The back of a clean-air cabinet opens for filter changes. Behind it a fan holds pressure, so its cover must seal.

Datum: centre of the opening's frame; the frame's rear face is z = 0. y points up and z to the rear.

- Frame: 650 wide, 555 high, 25 mm wide all round.
- Foam tape, 20 wide and 4 thick, lies between frame and cover. At 30% squeeze it pushes back with about 40 kPa.
- Standoffs with M4 threads end at z = 2.8: at x = 0 and ±230, y = ±265; and at x = ±312.5, y = -207.5, 2.5 and 212.5. The welded frame may put them up to 0.5 mm off.
- Fan pressure: up to 380 Pa.
- The cover must be earthed through its screws, and is lifted by hand.
- Indoor air, wiped with alcohol.
- 1,000 a year.

Foam, not air, sets the load. Fan pressure on the whole cover is 380 x 0.65 x 0.555 = 137 N, while the tape pushes back with 0.04 x 20 = 0.8 N on every millimetre of edge. Between screws 230 mm apart a flat sheet edge would bow and relax the foam.

So I bend a 9 mm lip outward on all four sides. It makes a 25 mm strip of the edge about 50 times as stiff, and it then bows only about 0.15 mm. The lips also stand higher than the screw heads and keep the sealing side flat.

The sheet is 1.2 mm DC01 steel, laser cut, deburred, bent and powder coated, 650 x 555 mm, with open corners. The twelve holes are 5.2 mm for M4 screws, which takes up the frame's scatter. Toothed washers under the heads bite through the coat and earth the cover.

Square, raw-cut tips on the lips at the open corners could cut the hands that lift the cover. So the eight tips are rounded to a 3 mm radius in the blank, and all its edges are deburred before bending.

The part in OpenSCAD (millimetres):

```openscad
// Rear cover. Its sealing face is z = 0 here, and sits at the brief's z = 2.8; y points down, against the brief's.

$fn = 96;

WIDTH = 650;
FOOT_H = 20;
APRON = 40;
CHAMBER_H = 490;
T = 1.21;  // 18 gauge sheet, bent at a radius of one thickness
BEND = 2 * T;
RIM = 25;
HALF = WIDTH / 2;
WORK_Z = FOOT_H + APRON;
CEILING_Z = WORK_Z + CHAMBER_H;
REAR_H = CEILING_Z + RIM - FOOT_H;  // rear cover
REAR_LIP = 9;
COVER_HOLE = 5.2;  // M4, with room for the welded body's scatter
TIP_R = 3;  // at the lips' ends, which hands meet; the blank is also deburred all over
SIDES = [-1, 1];
EPS = 0.1;

x = HALF;
y = REAR_H / 2;

// The cover's y axis points down the cabinet
REAR_LOW = [for (sx = [-230, 0, 230]) [sx, y - RIM / 2]];
REAR_HIGH = [for (sx = [-230, 0, 230]) [sx, RIM / 2 - y]];
REAR_SIDE = [for (s = SIDES, z = [70, 280, 490]) [s * (HALF - RIM / 2), y - z]];
REAR_SCREWS = concat(REAR_LOW, REAR_HIGH, REAR_SIDE);

// Outline at a distance r from the centres of the bends, open-ended above the lips
module bend_outline(half, r) {
    offset(r = r)
        translate([BEND - half, BEND])
            square([2 * (half - BEND), REAR_LIP]);
}

// A strip along x with a square bend and a lip at each end, by reach to both sides of y = 0
module fold(half, reach) {
    intersection() {
        rotate([90, 0, 0])
            linear_extrude(2 * (reach + EPS), center = true)
                difference() {
                    bend_outline(half, BEND);
                    bend_outline(half, BEND - T);
                }
        // side view, rounded across the lips' tips
        rotate([90, 0, 90])
            linear_extrude(2 * (half + EPS), center = true)
                offset(r = TIP_R)
                    translate([TIP_R - reach, -REAR_LIP])
                        square([2 * (reach - TIP_R), 2 * REAR_LIP - TIP_R]);
    }
}

module holes() {
    for (p = REAR_SCREWS)
        translate([p[0], p[1], -EPS])
            cylinder(d = COVER_HOLE, h = REAR_LIP);
}

module cover() {
    difference() {
        union() {
            fold(x, y - BEND);
            rotate([0, 0, 90])
                fold(y, x - BEND);
        }
        holes();
    }
}

cover();
```
